- Joins a ball nut to the carriage plate of a robot's lift.
- Datum: screw axis, at the upper face of the nut's flange.
- The nut's body is 28 mm in diameter and rises 47 mm from the datum. Its 10 mm flange lies below, with four M5 clearance holes on a 38 mm circle, at 45° to the plate. Screws come from below.
- The carriage plate is 8.5 mm thick and upright, its near face 20 mm in front of the axis. It has M4 clearance holes 19 mm left and right, 21 and 33 mm up.
- Everything runs in a channel with walls 25 mm each side of the axis and a floor 22 mm behind it.
- Load: up to 700 N along the screw, either way, at the drive's peak.
- Make 200 a year.

The channel leaves little room, so the part is a plain block of 6061-T6, 48 mm wide, 40 mm deep and 40 mm high. It clears the channel by 1 mm at each side and 2 mm behind, and its front lies flat on the carriage plate.

A 28.04 mm bore runs right through and centres the nut's body. A lead-in at the mouth helps it start. Four M5 threads from below take the flange. Four M4 threads in the front take the plate: 700 N is 175 N for each in shear. The load also runs 20 mm from the plate, and so tilts the block with 14 N m. The worst is a push upward: the block then pivots on its top edge, 7 and 19 mm from the screws, and each lower screw is pulled with 14,000 × 19 / (2 × (7² + 19²)) = 324 N. Tightened to 2 kN, each M4 outdoes that pull, and at a friction of 0.15 its grip of 300 N holds the shear.

The M4 holes sit in the upper part of the block, so they don't meet the M5 holes, which end about 13 mm up. They are also far enough out to leave about 6 mm of metal beside the bore. Two milling set-ups reach all faces, and anodising finishes it.

The model, in CadQuery:

```python
"""Nut block. The brief's datum lies at (0, -27, 150); z is up, and the carriage plate is on the -y side."""

import cadquery as cq

SLIP = 0.04
LEAD_IN = 0.5
PITCH = {2.5: 0.45, 3: 0.5, 4: 0.7, 5: 0.8, 6: 1, 8: 1.25}
SLIDER_Y = (-55.5, -47)
SCREW_Y = -27
NUT_BLOCK = (48, 40, 40)
NUT_D = 28
NUT_Z = 150
# Where screw heads bear, with each workplane's normal pointing into the block
NUT_SCREWS = cq.Workplane("XY", origin=(0, SCREW_Y, NUT_Z - 10)).polarArray(38 / 2, 45, 360, 4)
NUT_BLOCK_SCREWS = cq.Workplane("ZX", origin=(0, SLIDER_Y[0], NUT_Z + 27)).rarray(12, 38, 2, 2)


def tapped(places, d, depth):
    """Blind threads to that depth under the screw heads, with the tap drill's hole and point beyond."""
    core, run = d - PITCH[d], 1.6 * PITCH[d]
    tool = (
        cq.Workplane("XZ")
        .polyline([
            (0, 0),
            (d / 2, 0),
            (d / 2, depth),
            (core / 2, depth),
            (core / 2, depth + run),
            (0, depth + run + 0.182 * core),
        ])
        .close()
        .revolve(360, (0, 0), (0, 1))
        .val()
    )
    return places.eachpoint(lambda loc: tool.moved(loc), useLocalCoordinates=True)


holder = (
    cq.Workplane("XY", origin=(0, SCREW_Y, NUT_Z))
    .box(*NUT_BLOCK, centered=(True, True, False))
    .faces(">Z")
    .workplane()
    .hole(NUT_D + SLIP)
    # A lead-in at the bore's mouth
    .faces("<Z")
    .edges("%CIRCLE")
    .chamfer(LEAD_IN)
    .cut(tapped(NUT_SCREWS, 5, 21.5))
    .cut(tapped(NUT_BLOCK_SCREWS, 4, 17.5))
)

result = holder
```
